A 10 litre petrol tank for a slope mower is built up from a few pieces. This one forms its floor and its rear wall.

Zero is the front lower edge, in the middle of the tank's width. The front and top are one sheet: it stands on the floor's front edge, and the underside of its top is 86.5 mm up and ends 218 mm back. Flat end plates close the tank 278.5 mm to each side. A sump tube, 76.2 mm outside and 73.2 mm inside, hangs under the floor, 109 mm back. Two brackets carry the floor close to its ends. Between 25 and 185 mm back, the end plates reach down past the floor and are bolted to the brackets, with 0.25 mm of play at each. The control box's wall stands 220.4 mm back.

The cap lets pressure rise to 5 kPa. Vibration, petrol inside and rain outside. 300 a year; it must not leak.

Fewer seams mean fewer places to leak, so floor and rear wall are one sheet with a single bend. The bend has a 3 mm inside radius and takes the place of a weld along the lower rear edge.

DC01 folds and welds cleanly. I make it 1.52 mm thick. At 5 kPa the floor, about 215 mm between its long edges, sees roughly 0.5 x 0.005 x 215² / 1.52² = 50 MPa along them, which is modest for this steel.

The sheet is 557 mm long, to meet both end plates, and 218 mm deep, so it clears the box's wall by 2.4 mm. The rear wall stops 86.5 mm up, just under the top sheet, and leaves a corner that can be welded from outside. The floor's ends can't be: the brackets stand 0.25 mm from the end plates there, and a bead under the floor would hold the tank off them. Weld the floor to both end plates from inside, before the front and top sheet goes on.

A 68.2 mm hole opens into the sump. It is smaller than the tube's bore, so the tube's whole end seats on sheet metal and can be welded round.

The part in OpenSCAD (millimetres):

```openscad
// Tank bottom, in the mower's coordinates: x across, y to the rear, z up. The brief's zero lies at (0, 245, 567).

$fn = 96;

T16 = 1.52;
TANK_X = 278.5;
TANK_FRONT = 245;
TANK_REAR = 463;
TANK_LOW = 567;
TANK_TOP = 655;
OUTLET_AT = [0, (TANK_FRONT + TANK_REAR) / 2];
SUMP_D = 76.2;

// Points on an arc about a centre, from one angle to another.
function arc(centre, r, from, to, steps = $fn / 4) =
    [for (i = [0 : steps])
        let (a = from + (to - from) * i / steps)
        centre + r * [cos(a), sin(a)]];

// The section of a bent sheet: a floor from front to rear, then a wall up to top; radius is inside the bend.
module folded(front, rear, low, top, thickness, radius) {
    bend = [rear - thickness - radius, low + thickness + radius];
    polygon(concat(
        [[front, low]],
        arc(bend, radius + thickness, -90, 0),
        [[rear, top], [rear - thickness, top]],
        arc(bend, radius, 0, -90),
        [[front, low + thickness]]
    ));
}

module bottom() {
    difference() {
        rotate([90, 0, 90])
            linear_extrude(height = 2 * TANK_X, center = true)
                folded(TANK_FRONT, TANK_REAR, TANK_LOW, TANK_TOP - T16, T16, 3);
        translate([OUTLET_AT[0], OUTLET_AT[1], TANK_LOW])
            cylinder(r = SUMP_D / 2 - 4, h = 4 * T16, center = true);
    }
}

bottom();
```
